The upper arm of our toy crane-like arm swings between two bearing blocks on a turntable. You have the one on the far side. Origin on the swing axis in the arm's middle plane, x forward, y up, and your block on minus z.

The arm's side face is at z −9.0. A pin pressed into the arm passes outward through your block. Its shank is 7 mm in diameter, tapering slightly inward, and its cap is 10.5 mm across and 8 mm high, with the underside at z −15.1. The turntable's deck is at y −12. It is 2 mm thick, with 2.5 mm holes at x −8 and x 14, both at z −12.7, reached from below. Stay within 43 mm of the vertical line at x = 22, z = 0.

A child's hardest push loads the bearing with about 70 N, in any direction across the axis. The motion is slow, through 45°. Number needed: 50,000 a year.

A load of 70 N at slow speed needs no separate bearing: over 7 mm of pin and 5.7 mm of length it is 70 / (7 × 5.7) = 1.8 MPa. So the block is one hollow ABS moulding and is its own bearing.

It starts at z −9.3, which leaves the arm 0.3 mm, and reaches −19. The walls are 1.8 mm thick under a rounded arch. The hub's bore follows the pin's taper with 0.25 mm of play. Outside, a round recess, 18 mm wide, goes down to −15, so the cap sits in it with 0.1 mm of end play.

Two blocks inside the foot carry 1.7 mm pilots, 6.7 mm deep, above the deck's holes. Thread-forming screws from below then leave no heads in sight, and a slide with two pins makes both pilots. A low hollow ramp runs forward along the deck from the arch.

The recess trims a corner off the rear screw's block. Left whole, that corner would stand in the recess, 1.8 mm in from its wall and 2.5 mm up from its floor. It would clear the cap by 1.8 mm, but its sides would lean 0.6° the wrong way for the outer half of the mould. So the recess is cut after the blocks, to its full 18 mm and its floor at −15; that still leaves 1.45 mm between the recess and the pilot.

The model, in CadQuery:

```python
"""Far shoulder housing."""

import math
import cadquery as cq

WALL = 1.6
SHELL = 1.8                                 # walls of the block
FINE = 0.6                                  # draft of ribs, bosses and bores
PLAY = 0.25                                 # running fits, on the diameter
PILOT = 1.7
FAR = -1
SHOULDER = (-22, 69)
TABLE_TOP = 57
HOUSING_IN, HOUSING_OUT, HOUSING_RECESS, HOUSING_SCREWS = 9.3, 19, 15, (-8, 14)
SHOULDER_PIN = dict(head=10.5, high=8, shank=7, length=14.6)


def taper(depth, draft=FINE):
    return abs(depth) * math.tan(math.radians(draft))


side = FAR

floor, inside = TABLE_TOP - SHOULDER[1], side * HOUSING_IN
outside, recess = side * HOUSING_OUT, side * HOUSING_RECESS


def arch():
    """The outline of the block, on its inner side."""
    lean = math.atan2(21.5 - 19, 17.5 - floor)
    leg = 17.3 * math.tan((math.pi / 2 - lean) / 2)
    return (
        cq.Workplane("XY", origin=(0, 0, inside))
        .moveTo(-15, floor)
        .lineTo(21.5, floor)
        .lineTo(19 + leg * math.sin(lean), 17.5 - leg * math.cos(lean))
        .tangentArcPoint((19 - leg, 17.5), relative=False)
        .lineTo(-15 + 16.5, 17.5)
        .tangentArcPoint((-15, 17.5 - 16.5), relative=False)
        .close()
    )


def disc(d, z0, z1, draft=FINE):
    """A round boss or bore about the pivot, from z0 to z1. It narrows toward z1 by the draft."""
    return cq.Workplane("XY", origin=(0, 0, z0)).circle(d / 2).extrude(z1 - z0, taper=draft)


block = arch().extrude(outside - inside, taper=FINE).faces("<Z").edges().chamfer(2.6)
hollow = (
    arch()
    .offset2D(-SHELL)
    .extrude(outside + SHELL - inside, taper=FINE)
    .faces("<Z").edges().chamfer(1.6)
)
housing = block.cut(hollow).union(disc(21.2, outside + 0.9, recess + WALL))

# before the recess, which trims the rear block's corner
screw_root, screw_top = outside + 1.5, inside - 1
spread = 2 * taper(screw_top - screw_root)
screw_blocks = (
    cq.Workplane("XY", origin=(0, 0, screw_root))
    .pushPoints([(x, floor + 4.65) for x in HOUSING_SCREWS])
    .rect(4.4 + spread, 6.3 + spread)
    .extrude(screw_top - screw_root, taper=FINE)
)
pilots = (
    cq.Workplane("XZ", origin=(0, floor, 0))
    .pushPoints([(x, inside - 3.4) for x in HOUSING_SCREWS])
    .circle(PILOT / 2)
    .extrude(-6.7, taper=FINE)
)
housing = housing.union(screw_blocks).cut(pilots)

housing = housing.cut(disc(18, outside, recess, 4))
housing = housing.union(disc(SHOULDER_PIN["shank"] + 3.4, recess + 1, inside))

# the bearing on the tapered pivot pin, whose head lies 0.1 below the recess
housing = housing.cut(disc(SHOULDER_PIN["shank"] + PLAY - 2 * taper(0.1), recess, inside))

ramp = (
    cq.Workplane("XY", origin=(0, 0, inside))
    .polyline([(20.6, floor), (36, floor), (35, floor + 3), (20, floor + 13)])
    .close()
    .extrude(-4.5, taper=FINE)
)
ramp_pocket = (
    cq.Workplane("XY", origin=(0, 0, inside - 4.5))
    .polyline([(22, floor + WALL), (34, floor + WALL), (21.6, floor + 9.9)])
    .close()
    .extrude(4.5 - WALL)
)
housing = housing.union(ramp).cut(ramp_pocket)

result = housing
```
